- Mounting plate of a twin-tube gas burner: it carries the burner under an oven's hearth and closes the opening there.
- Datum: midway between the two burner axes; x runs through them, y to the back.
- Two burner bases, each with a 48 mm spigot, stand in the plate at x = ±33, y = 0 and are fixed to it.
- Two 14 mm ceramic tubes pass through at x = ±25, y = -43.
- An upright steel pad, 68 mm wide, is fixed on top, from y = -36 to -31.
- Oven side: two M8 bolts on the line y = -11, 155 to 165 mm apart. The opening between them is 135 mm in x and 110 mm in y, centred on that line.
- Load: 8 kg hanging, and a 100 N push either way, 600 mm below (60 Nm).
- Hot surroundings. 1,500 a year.

The plate has to cover the opening, suit a range of bolt spacings and resist rocking. It is laser-cut from 3 mm S355 and painted after welding.

The outline is a 190 mm circle centred on the bolt line and trimmed to 144 mm, which laps the opening by 17 mm at front and back. The 9 mm slots have their inner centres at x = ±75 and run out through the edge, so they take the whole range of bolts.

Pushed at the bottom, the burner rocks about a plate edge 72 mm from the bolt line, with 60 Nm/72 mm = 830 N on that edge. The weak line runs through the ceramic tubes' holes, 40 mm in from the front edge, where 148 mm of plate is left: 33 Nm/222 mm³ = 150 MPa. In 2 mm sheet it would be about 340 MPa, close to the yield of 355.

The spigot holes are 48.3 mm, to locate the bases for welding. The 15.5 mm holes clear the ceramic.

The model, in CadQuery:

```python
"""Flange."""

import math

import cadquery as cq

MAIN_X, SMALL_X = 33, -33
FLANGE_D = 190
FLANGE_W = 144
FLANGE_T = 3
FLANGE_R = 30
FLANGE_Y = -11
SLOT_W, SLOT_X = 9, 75  # for M8 bolts
HEAD_D = 62
SPIGOT_D = 48
PAD_T = 5
INSULATOR_D = 14
INSULATOR_HOLE = 15.5
ROD_X, ROD_Y = 25, -(HEAD_D / 2 + PAD_T + INSULATOR_D / 2)

# half length of the flat sides
flat_x = math.sqrt((FLANGE_D / 2) ** 2 - (FLANGE_W / 2) ** 2)
y_min, y_max = FLANGE_Y - FLANGE_W / 2, FLANGE_Y + FLANGE_W / 2

flange = (
    cq.Workplane("XY")
    .moveTo(-flat_x, y_min)
    .lineTo(flat_x, y_min)
    .threePointArc((FLANGE_D / 2, FLANGE_Y), (flat_x, y_max))
    .lineTo(-flat_x, y_max)
    .threePointArc((-FLANGE_D / 2, FLANGE_Y), (-flat_x, y_min))
    .close()
    .extrude(FLANGE_T)
    .edges("|Z")
    .fillet(FLANGE_R)
)

result = (
    flange.faces(">Z")
    .workplane(origin=(0, 0, FLANGE_T))
    .pushPoints([(-FLANGE_D / 2, FLANGE_Y), (FLANGE_D / 2, FLANGE_Y)])
    .slot2D(FLANGE_D - 2 * SLOT_X + SLOT_W, SLOT_W)
    .cutBlind(-FLANGE_T)
    .pushPoints([(MAIN_X, 0), (SMALL_X, 0)])
    .hole(SPIGOT_D + 0.3)
    .pushPoints([(-ROD_X, ROD_Y), (ROD_X, ROD_Y)])
    .hole(INSULATOR_HOLE)
)
```
